This part encloses and cools a 4 kW motor and holds its terminals. Positions are from its front face and axis.

- Stator core: 145.2 mm across, from 28 to 158 mm, shrunk in, with a 5 mm pin at 80 mm on top.
- End covers 180 mm apart, centred on 5 mm long spigots: 144 mm in front, 145 mm behind. Four M6 bolts pass outside at 89 mm radius, on the diagonals.
- On top: a lid 87 mm square, centred at 50 mm and seated 101 mm above the axis, with M4 screws 68 mm apart. Inside, as (across, along) with minus toward the glands: terminal block on M4 screws at (8, 48) and (8, 68), strip on M3 at (−9, 17.5), M5 earth screw at (−27, 52).
- Two M20 cable glands on one side, 35 mm apart.
- Winding leads rise through a 30 × 12 mm grommet at (12, 20).
- Below: a leg seated 88 mm under the axis, on M5 screws at 128 and 168 mm.
- A rear fan blows air along the outside. IP54, 40 °C.
- 5,000 a year.

Heat must leave through the wall, and the terminal box, screw posts and fins would be costly as separate pieces. One A380 die casting makes them all and justifies its tool at 5,000 a year.

The barrel is 152 mm across, 3.5 mm thick over the stator. Shrinking on a core 0.2 mm oversize stretches it by 0.2/145, about 98 N/mm² at most, which the alloy carries. A lead-in at the rear guides the core, and the step to 144 mm at 28 mm stops it.

Fins run lengthwise with the air, in four groups of nine at 13.5 mm pitch, the top ones shortened by the box. They reach 96 mm radius and taper from root to a 2 mm tip. The diagonals stay free for the through bolts.

The box has 2.2 mm walls, thickened inside where the glands screw in. Posts rise from its floor to each screw, so the tapped holes stay out of the motor space. The window's sides taper 3° for its core.

Only the bores, seats and threads are machined.

The part in FreeCAD (millimetres):

```python
"""Housing. The origin is on the axis at the front face, with Z toward the rear and Y up."""

import FreeCAD as App
import Part
from FreeCAD import Vector
from math import radians, sin, sqrt, tan

DRAFT = 1.2
LEAD = 2
LEAD_SLOPE = tan(radians(20))
CASING_BACK = 44
COVER_RIM_T = 4
BRACKET_AT = CASING_BACK + COVER_RIM_T
BRACKET_L = 77
SPIGOT_D = 144
HOUSING_AT = BRACKET_AT + BRACKET_L
HOUSING_L, HOUSING_R, FIN_R, FIN_PITCH, FINS, FIN_TIP, FIN_DRAFT, FIN_PADS = 180, 76, 96, 13.5, 9, 2, 2, (65, 121)
BAND_R, BAND_W, FIN_WEB_AT, FIN_WEB_TOP = 77.5, 8, (95.5, -47.5), 79
BOX_AT, BOX_W, BOX_TOP, BOX_WALL, GLAND_H, GLAND_PITCH, GLAND_SEAT = 50, 87, 101, 2.2, 86, 35, 27
LID_SCREWS = 68  # far enough in from the box's walls that die steel passes behind the posts
LEG_AT = 160
LEG_TOP = 88
LEG_SCREWS = (-32, 8)
TAP_DEPTH = {3: 8.5, 4: 9.5, 5: 10}
STACK_AT = 153
STATOR_D = 145
PIN_D, PIN_L, PIN_AT, PIN_TOP = 5, 10, 80, 77  # backs up the shrink fit in a stalled, overheated motor
POST_TOP, BLOCK_AT, EARTH_TOP, EARTH_AT, EARTH_TAP = 89, (8, 58), 86, (-27, 52), 11.5  # the leads pass under the block; the glands' mouths stay free
STUD_PITCH = 20
STRIP_AT = (-9, 17.5)
WINDOW_AT, WINDOW, WINDOW_R = (12, 20), (30, 12), 3
X, Y, Z = Vector(1, 0, 0), Vector(0, 1, 0), Vector(0, 0, 1)


def level(y):
    """A level plane, facing up, whose sketch axes are the piece's Z and X."""
    return App.Placement(Vector(0, y, 0), App.Rotation(Vector(1, 1, 1), -120))


def outline(corners):
    """A face in XY through corners (a, b) or (a, b, radius)."""
    points = [Vector(c[0], c[1], 0) for c in corners]
    turns = []
    for i, corner in enumerate(corners):
        p = points[i]
        if len(corner) == 2:
            turns.append([p])
            continue
        radius = corner[2]
        back = (points[i - 1] - p).normalize()
        ahead = (points[(i + 1) % len(points)] - p).normalize()
        half = back.getAngle(ahead) / 2
        reach = radius / tan(half)
        middle = p + (back + ahead).normalize() * (radius / sin(half) - radius)
        turns.append([p + back * reach, middle, p + ahead * reach])
    edges = []
    for i, turn in enumerate(turns):
        edges.append(Part.LineSegment(turns[i - 1][-1], turn[0]).toShape())
        if len(turn) == 3:
            edges.append(Part.Arc(*turn).toShape())
    return Part.Face(Part.Wire(edges))


def rectangle(a, b, width, height, radius=0, grow=0):
    """A face in XY centred on (a, b), its sides moved outward by grow."""
    w, h = width / 2 + grow, height / 2 + grow
    rounding = (radius + grow,) if radius else ()
    return outline([(a + i * w, b + j * h, *rounding) for i, j in ((-1, -1), (1, -1), (1, 1), (-1, 1))])


def slot(length, width, grow=0):
    """A slot in XY along Y, its sides moved outward by grow."""
    c, r = (length - width) / 2, width / 2 + grow
    return Part.Face(Part.Wire([
        Part.LineSegment(Vector(r, -c, 0), Vector(r, c, 0)).toShape(),
        Part.Arc(Vector(r, c, 0), Vector(0, c + r, 0), Vector(-r, c, 0)).toShape(),
        Part.LineSegment(Vector(-r, c, 0), Vector(-r, -c, 0)).toShape(),
        Part.Arc(Vector(-r, -c, 0), Vector(0, -c - r, 0), Vector(r, -c, 0)).toShape(),
    ]))


def tapered(profile, amount, taper, place):
    """A drafted prism; profile(grow) gives its section, which narrows with a positive taper."""
    near = profile(0).OuterWire
    far = profile(-abs(amount) * tan(radians(taper))).OuterWire
    far.translate(Vector(0, 0, amount))
    solid = Part.makeLoft([near, far], True, True)
    solid.Placement = place
    return solid


LID_HOLES = [(x * LID_SCREWS / 2, y * LID_SCREWS / 2) for x, y in ((-1, -1), (1, -1), (1, 1), (-1, 1))]
POSTS = [(BLOCK_AT[0], BLOCK_AT[1] + k * STUD_PITCH / 2) for k in (-1, 1)]
LID_POSTS = [Vector(x, BOX_TOP, BOX_AT + z) for x, z in LID_HOLES]
*BOX_POSTS, STRIP_POST = [Vector(x, POST_TOP, z) for x, z in (*POSTS, STRIP_AT)]
PIN_SEAT, EARTH_POST = Vector(0, PIN_TOP, PIN_AT), Vector(EARTH_AT[0], EARTH_TOP, EARTH_AT[1])
LEG_POSTS = [Vector(0, -LEG_TOP, LEG_AT + z) for z in LEG_SCREWS]
GLANDS = [Vector(0.3 - BOX_W / 2, GLAND_H, BOX_AT + k * GLAND_PITCH / 2) for k in (-1, 1)]


def tapped(seat, out, d, core, depth, drilled):
    """The room of a tapped hole under its seat, which faces out."""
    thread = Part.makeCylinder(d / 2, depth, seat, out * -1)
    return thread.fuse(Part.makeCylinder(core / 2, drilled - depth, seat - out * depth, out * -1))


def box_hollow(grow):
    """The section of the terminal box's room, beside the glands' thicker wall."""
    inside = BOX_W - 2 * BOX_WALL
    room = rectangle(BOX_AT, 0, inside, inside, 2, grow)
    wall = rectangle(BOX_AT, -BOX_W / 2, GLAND_PITCH + 25, 9.6, 3, -grow)
    return room.cut(wall).Faces[0]


def housing_body():
    """The finned barrel with its terminal box, before boring."""
    blades = []
    for k in range(FINS):
        y = (k - FINS // 2) * FIN_PITCH
        root, tip = sqrt((HOUSING_R - 3) ** 2 - y * y), sqrt(FIN_R ** 2 - y * y)
        half = FIN_TIP / 2 + (tip - root) * tan(radians(FIN_DRAFT))
        blade = outline([(root, y - half), (tip, y - FIN_TIP / 2, 0.8), (tip, y + FIN_TIP / 2, 0.8), (root, y + half)])
        blade = blade.extrude(Vector(0, 0, HOUSING_L))
        blades += [blade.rotated(Vector(0, 0, 0), Z, turn) for turn in (0, 90, 180, 270)]
    envelope = outline([(0, 0), (HOUSING_R - 4, 0), (FIN_R + 1, 9), (FIN_R + 1, HOUSING_L - 1, 3), (HOUSING_R - 4, HOUSING_L), (0, HOUSING_L)])
    envelope.Placement = App.Placement(Vector(0, 0, 0), App.Rotation(X, 90))
    fins = blades[0].multiFuse(blades[1:]).common(envelope.revolve(Vector(0, 0, 0), Z, 360))
    corner = FINS // 2 * FIN_PITCH + 2.5
    length = BOX_AT + BOX_W / 2 - 1 + 5
    fins = fins.cut(tapered(lambda grow: rectangle(length / 2 - 5, 0, length, 120, 0, grow), 50, -1.5, level(corner)))
    fins = fins.cut(Part.makeBox(10, 20, 70, Vector(-5, -LEG_TOP - 20, LEG_AT - 42)))

    box = tapered(lambda grow: rectangle(BOX_AT, 0, BOX_W, BOX_W, 3, grow), -45, -DRAFT, level(BOX_TOP))
    box = box.cut(tapered(box_hollow, -42, 1, level(BOX_TOP)))

    barrel = Part.makeCylinder(HOUSING_R, HOUSING_L)
    parts = [Part.makeCylinder(BAND_R, BAND_W, Vector(0, 0, HOUSING_L - BAND_W)), fins, box]
    # ties the outer fin to the box
    parts.append(tapered(lambda grow: rectangle(*FIN_WEB_AT, 4, FIN_PITCH, 0, grow), -26, -FIN_DRAFT, level(FIN_WEB_TOP)))
    for seats, out, r, high in ((LID_POSTS, Y, 3.7, 38), (BOX_POSTS, Y, 3.8, 20), ([STRIP_POST], Y, 3, 20), ([EARTH_POST], Y, 5, 20), (LEG_POSTS, Y * -1, 4.5, 14)):
        parts += [Part.makeCone(r + 0.6, r, high, seat - out * high, out) for seat in seats]
    for z in FIN_PADS:
        place = App.Placement(Vector(-FIN_R - 1, 0, z), App.Rotation(Vector(1, 1, 1), 120))
        parts.append(tapered(lambda grow: slot(14, 5.5, grow), 21, -FIN_DRAFT, place))
    return barrel.multiFuse(parts).removeSplitter()


def lead_window():
    return tapered(lambda grow: rectangle(WINDOW_AT[1], WINDOW_AT[0], WINDOW[1], WINDOW[0], WINDOW_R, grow), -14, 3, level(HOUSING_R + 1))


housing = housing_body()
step = STACK_AT - HOUSING_AT
cuts = [
    Part.makeCylinder(SPIGOT_D / 2, step),
    Part.makeCylinder(STATOR_D / 2, HOUSING_L - LEAD - step, Vector(0, 0, step)),
    Part.makeCone(STATOR_D / 2, STATOR_D / 2 + LEAD * LEAD_SLOPE, LEAD, Vector(0, 0, HOUSING_L - LEAD)),
    lead_window(),
    tapped(EARTH_POST, Y, 5, 4.2, EARTH_TAP, EARTH_TAP + 1.5),
]
for seat in LID_POSTS + BOX_POSTS:
    cuts.append(tapped(seat, Y, 4, 3.3, TAP_DEPTH[4], TAP_DEPTH[4] + 1.5))
cuts.append(tapped(STRIP_POST, Y, 3, 2.5, TAP_DEPTH[3], TAP_DEPTH[3] + 1.5))
for seat in LEG_POSTS:
    cuts.append(tapped(seat, Y * -1, 5, 4.2, TAP_DEPTH[5], TAP_DEPTH[5] + 1.5))
cuts.append(Part.makeCylinder(PIN_D / 2, PIN_L, PIN_SEAT, Y * -1))
for seat in GLANDS:
    cuts.append(Part.makeCylinder(GLAND_SEAT / 2, 3, seat, X * -1))
    cuts.append(Part.makeCylinder(10, 7, seat, X))  # EN 60423 M20 x 1.5
for tool in cuts:
    housing = housing.cut(tool)

result = housing.removeSplitter()
Part.show(result)
```
